We need the wearing surface inside the heated barrel of a handheld rubber extruder. Measure from the barrel's rear face, forward positive.

The barrel is aluminium, 126 long, with a 20 mm bore, and runs at up to 120 °C. Its feed opening on top is 25 × 9 with round ends, centred at 40. An insulating ring behind it, from -14 to 0, has a 20.16 bore and needs centring on your part. A steel feed screw of 14.9 diameter turns inside at 550 rpm, from the ring right through to the front.

At 129 a threaded nipple presses rearward on your part with a flat ring face, 15 to 18 in diameter, and must seal against 100 bar. The cap around that end leaves a recess of 26.2 diameter. If rubber cures inside, 16 N m tries to turn your part. 1,200 a year.

A steel screw would soon wear bare aluminium, so this is a tube of 41CrAlMo7: turned, slotted, nitrided, then honed inside and ground outside. The bore is 15, which gives the screw 0.1 of play as made. The shrink fit then closes the bore by about 0.02, so about 0.08 is left in the cold barrel.

The outside is 20.06, for a shrink fit. Aluminium grows more than steel, and at 120 °C about 0.023 of the 0.06 is lost. What remains still presses with some 40 MPa over 126 mm, good for over 300 N m against the 16. A 2 mm long taper at the tail leads it in.

The tail stands 5 mm out of the barrel to centre the ring. At the front a flange, 26 across and 3 thick, takes the nipple's push straight onto the barrel's face, so the fit doesn't have to hold it.

The feed slot is 27 × 11, 1 mm larger all round than the barrel's. It can go in about 5° off and still leave no ledge.

The part in FreeCAD (millimetres):

```python
"""Liner. Its origin is the middle of the tail's end, 5 mm behind the barrel's rear face; x runs forward and z up.

CAP_X, FEED_X and LINER_X are places along the whole gun, where the barrel's rear face is at 249.
"""

import FreeCAD as App
import Part
from FreeCAD import Vector

CAP_X = 375
FEED_X = 289
LINER_X = 244
FEED_L = 25
FEED_W = 9
BORE_D, LINER_D, LINER_FIT, LINER_FLANGE_D, LINER_FLANGE_L = 15, 20, 0.06, 26, 3  # 0.023 of the fit is lost at 120 C
LINER_L = CAP_X - LINER_X
LINER_SLOT = (FEED_L + 2, FEED_W + 2)  # it may go in 5 degrees off and still leave no ledge

outer, end = (LINER_D + LINER_FIT) / 2, LINER_L + LINER_FLANGE_L
points = [
    Vector(0, BORE_D / 2, 0),
    Vector(end, BORE_D / 2, 0),
    Vector(end, LINER_FLANGE_D / 2, 0),
    Vector(LINER_L, LINER_FLANGE_D / 2, 0),
    Vector(LINER_L, outer, 0),
    Vector(2, outer, 0),
    Vector(0, outer - 0.5, 0),
]
profile = Part.Face(Part.makePolygon(points + points[:1]))
liner = profile.revolve(Vector(0, 0, 0), Vector(1, 0, 0), 360)

slot_x = FEED_X - LINER_X
slot_l, slot_w = LINER_SLOT
r = slot_w / 2
x1, x2 = slot_x - slot_l / 2 + r, slot_x + slot_l / 2 - r
slot = Part.Wire([
    Part.LineSegment(Vector(x1, -r, 0), Vector(x2, -r, 0)).toShape(),
    Part.Arc(Vector(x2, -r, 0), Vector(x2 + r, 0, 0), Vector(x2, r, 0)).toShape(),
    Part.LineSegment(Vector(x2, r, 0), Vector(x1, r, 0)).toShape(),
    Part.Arc(Vector(x1, r, 0), Vector(x1 - r, 0, 0), Vector(x1, -r, 0)).toShape(),
])
liner = liner.cut(Part.Face(slot).extrude(Vector(0, 0, LINER_D)))

result = liner
Part.show(result)
```
